A delivery robot shows its state by a glowing ring round its body. This part holds the LEDs behind a quarter of that ring. Radii are from the robot's axis, heights from the steel plate that it stands on.

- The LED strip is self-adhesive, 10 mm wide and flexible. It faces outward at radius 209, its middle 18.7 mm high.
- The plate has M4 threads at radius 196, 30 degrees to either side of the quarter's middle. It ends at radius 232.
- The diffuser ring must not drop when the cover below it is taken off. Its underside begins at radius 234, so it can rest only at radius 234 to 235.5, at a height of 27.1 mm, 40 degrees to either side of the middle.
- Keys in the ring, 1.4 mm wide, lie half a degree from some of these rests and should find a flank to stop against.
- Loads are the ring's own weight and a fitter's hand.
- 4,000 a year.

One shape for all four quarters, at 4,000 a year, pays for a mould, and ABS is stiff enough for this load.

The strip needs a smooth curved wall. It is 28 mm high, 3 mm thick at its foot, and leans by one degree on each face so that it leaves the tool. The wall spans 86 degrees, which leaves a gap of about 15 mm to the next carrier.

Two feet inside the wall, 3 mm thick, have 4.5 mm holes over the plate's threads. Two arms, 8 mm wide, run outward past the plate's edge to radius 236. A post 8 mm deep and 2 mm wide rises from each to 27.1 mm, and the ring rests on these. The ring's keys lie about 0.3 mm from the posts' flanks, so the ring cannot creep round.

Everything draws upward, so the tool needs no slides.

CAD program (build123d, mm):

```python
"""LED carrier. A quarter of the wall that the LED strip sticks to, with two posts that carry the light ring while a skirt is off."""

from math import cos, radians, sin, tan
from build123d import *

BOTH = (-1, 1)
BELOW = [0, 0, -1]
RIGHT = [1, 0, 0]
CLEAR = {3: 3.4, 4: 4.5, 5: 5.5, 6: 6.6}
WALL = 3
DRAFT = tan(radians(1))
RING_TOP = 245
PLATE_T = 4.76
BASE_T = 9.53
CASTER_H = 95
POST_H = 106
BOTTOM_TOP = CASTER_H + BASE_T
COVER_Z = BOTTOM_TOP + POST_H
COVER_TOP = COVER_Z + PLATE_T
CARRIER_R, CARRIER_H, CARRIER_ARC, CARRIER_FOOT_R, CARRIER_FOOT_AT = 209, 28, 86, 196, 30
RING_POST_R, RING_POST_AT, RING_POST_TOP = 235.5, 40, RING_TOP - 2.6


def turned(points):
    """A solid of revolution about z from (radius, z) corners."""
    with BuildPart() as p:
        with BuildSketch(Plane.XZ):
            Polygon(*points, align=None)
        revolve()
    return p.part


def drafted(plane, size, radius, depth, draft=DRAFT):
    """A rounded rectangle, slot or circle that grows by the draft along the plane's normal."""
    with BuildPart() as p:
        for step in (0, depth):
            grow = step * draft
            w, h = size[0] + 2 * grow, size[1] + 2 * grow
            with BuildSketch(plane.offset(step)):
                if 2 * radius >= max(size):
                    Circle(w / 2)
                elif 2 * radius >= min(size):
                    SlotOverall(max(w, h), min(w, h), rotation=90 * (h > w))
                else:
                    RectangleRounded(w, h, radius + grow)
        loft()
    return p.part


def carrier_r(h):
    return CARRIER_R - h * DRAFT


inner = CARRIER_R - WALL
with BuildPart() as p:
    add(Rot(0, 0, 180) * turned([(inner, 0), (CARRIER_R, 0), (carrier_r(CARRIER_H), CARRIER_H), (inner + CARRIER_H * DRAFT, CARRIER_H)]))
    for s in BOTH:
        split(bisect_by=Plane((0, 0, 0), z_dir=(sin(radians(CARRIER_ARC / 2)), s * cos(radians(CARRIER_ARC / 2)), -DRAFT)))
    with BuildSketch():
        with PolarLocations(CARRIER_FOOT_R, 2, -CARRIER_FOOT_AT, 4 * CARRIER_FOOT_AT):
            with Locations((8, 0)):
                SlotOverall(30, 14)
            Circle(CLEAR[4] / 2, mode=Mode.SUBTRACT)
        Circle(inner + 1, mode=Mode.INTERSECT)
        with PolarLocations(inner + 1, 2, -RING_POST_AT, 4 * RING_POST_AT):
            Rectangle(RING_POST_R - inner - 0.5, 8, align=(Align.MIN, Align.CENTER))
    extrude(amount=WALL)
    high = RING_POST_TOP - COVER_TOP
    add([Rot(0, 0, s * RING_POST_AT) * drafted(Plane((RING_POST_R - 4, 0, high), RIGHT, BELOW), (8, 2), 0.5, high - 1, 0.7 * DRAFT) for s in BOTH])

result = p.part
```
